Operators in thick glove-box gloves pump a small press by a steel lever; this is what they hold. Sizes in mm from the shoulder at the lever's end.

1. Below the shoulder the lever is a plain rod, 14 across. Above it stands a stud, M10 x 25.
2. The hand's middle should be about 21 beyond the shoulder.
3. It pulls sideways with 35 N in normal use, 40 strokes a minute, and with up to 250 N against a stop.
4. With the lever down, the shoulder lies 47 above the bench and the rod rises outward at 5°. Gloved fingers need 30 under the grip.
5. Nothing may stand more than 100 beyond the shoulder.
6. Electrolyte on gloves; ethanol wipes.
7. 300 a year.

Phenolic laminate withstands ethanol and takes a thread, and at 300 a year turning it from bar avoids a mould.

The grip is 82.5 long and starts 20 below the shoulder, which puts its middle 21 beyond it. That lower 20 mm is a socket of 14.1 over the plain rod, so a sideways pull bears on the rod as well as on the thread. The thread takes the whole stud, more than two diameters, because laminate is much weaker than the steel.

Outside, it tapers from 24 down to 20.5 at the foot over 36.5. With the lever down, at least 35 stays free under it for the fingers. The foot keeps 3.2 of wall round the rod. The free end is rounded 3.5 and the foot 1, so neither cuts into a glove.

The model, in FreeCAD:

```python
"""Grip. Its foot is at z = 0 and the lever's shoulder at z = 20; z runs toward the free end."""

import math

import FreeCAD as App
import Part
from FreeCAD import Vector

UP = Vector(0, 0, 1)
LOOSE = 0.1
LEAD_IN = 1
DRILL_POINT = 118
PITCH = {3: 0.5, 4: 0.7, 5: 0.8, 6: 1, 8: 1.25, 10: 1.5, 12: 1.75, 14: 2, 16: 2}  # ISO 261 coarse
SPARE_THREAD = 2.5  # millimetres tapped past a screw's tip
SPARE_DRILLED = 2.5  # pitches drilled past the tap
LEVER_D = 14
GRIP_L = 82.5
GRIP_D = 24
GRIP_FOOT_D = 20.5
GRIP_TAPER_L = 36.5
GRIP_ROUND = 3.5
GRIP_SOCKET = 20
GRIP_M = 10
GRIP_STUD_L = 25


def point_length(d, angle=DRILL_POINT):
    """How far a drill's point runs ahead of the diameter d."""
    return d / 2 / math.tan(math.radians(angle / 2))


def turned(*corners):
    """A turned shape around the z axis, from corners (diameter, z)."""
    points = [Vector(d / 2, 0, z) for d, z in corners]
    section = Part.Face(Part.makePolygon(points + points[:1]))
    return section.revolve(Vector(0, 0, 0), Vector(0, 0, 1), 360)


def drill(shape, at, way, *steps, flat=False):
    """Cuts a stepped hole; each step is (diameter, depth). It ends in a drill's point unless it is flat."""
    corners, z = [(0, 0)], 0
    for d, depth in steps:
        corners += [(d, z), (d, depth)]
        z = depth
    point = 0 if flat else point_length(steps[-1][0])
    tool = turned(*corners, (0, z + point))
    tool.Placement = App.Placement(at, App.Rotation(Vector(0, 0, 1), way))
    return shape.cut(tool)


def tapped(m, depth):
    """The steps of a blind hole with a coarse thread."""
    return (m, depth), (m - PITCH[m], depth + SPARE_DRILLED * PITCH[m])


def rims(shape, *circles):
    """The round edges at each (diameter, z)."""
    return [
        edge
        for edge in shape.Edges
        if isinstance(edge.Curve, Part.Circle)
        and any(abs(2 * edge.Curve.Radius - d) < 1e-3 and abs(edge.Curve.Center.z - z) < 1e-3 for d, z in circles)
    ]


grip = turned((0, 0), (GRIP_FOOT_D, 0), (GRIP_D, GRIP_TAPER_L), (GRIP_D, GRIP_L), (0, GRIP_L))
grip = grip.makeFillet(GRIP_ROUND, rims(grip, (GRIP_D, GRIP_L)))
grip = grip.makeFillet(LEAD_IN, rims(grip, (GRIP_FOOT_D, 0)))
grip = drill(
    grip,
    Vector(0, 0, 0),
    UP,
    (LEVER_D + LOOSE, GRIP_SOCKET),
    *tapped(GRIP_M, GRIP_SOCKET + GRIP_STUD_L + SPARE_THREAD),
)

result = grip
Part.show(result)
```
